A pair of these pieces, side by side, forms the forward link of a game's swinging arm and carries a small distance sensor over a pile of cards.

Distances run along the link from the elbow.
- At the elbow, a glue block supports the underside from 0 to 5 mm, and a brace meets it at 22 mm. Both are 24 mm wide.
- A crosspiece for the sensor is glued underneath, from 83 to 93 mm.
- The sensor's plug, 10.1 mm wide, and four wires lie in the middle between the pair. Each piece's centre line is 10.5 mm from that middle.
- The ends may reach 12 mm behind the elbow and 100 mm in front of it.
- A child's knock puts 10 N on the pair at 88 mm, across the flat.
- A small servo moves it, so every gram counts.

Two a year, used indoors.

Since a small servo has to swing it, the link should be no heavier than the knock demands. Beech 10 mm wide and 2 mm thick, routed to length, is enough. Each piece takes 5 N, and the worst bending is at the brace: 5 N × 66 mm = 330 N mm on a section modulus of 10 × 2² / 6 = 6.7 mm³. That is 49 MPa, about half of beech's strength.

The 10 mm width also suits the plug. The inner edge stands 5.5 mm from the middle, which leaves about 0.4 mm beside the plug.

The piece is 103 mm long. It runs 7 mm behind the elbow, so the glue block lies under the straight part, where it holds the inner 6.5 mm of the width, and not under a rounded end alone, and 96 mm forward, just past the crosspiece. Both ends are fully rounded, because they move near hands and the rear one is wrapped in tape. There are no holes; glue and tape hold everything.

CAD program (CadQuery, mm):

```python
"""Link stick. Two of these reach forward from the elbow, with the sensor's wires between them.

Drawn about its own middle, which lies 44.5 mm in front of the elbow; the underside is z = 0."""

import cadquery as cq

narrow_stick, narrow_thick = 10, 2
link_root = 7
link_tip = 96

result = (
    cq.Workplane("XY")
    .slot2D(link_root + link_tip, narrow_stick)
    .extrude(narrow_thick)
)
```
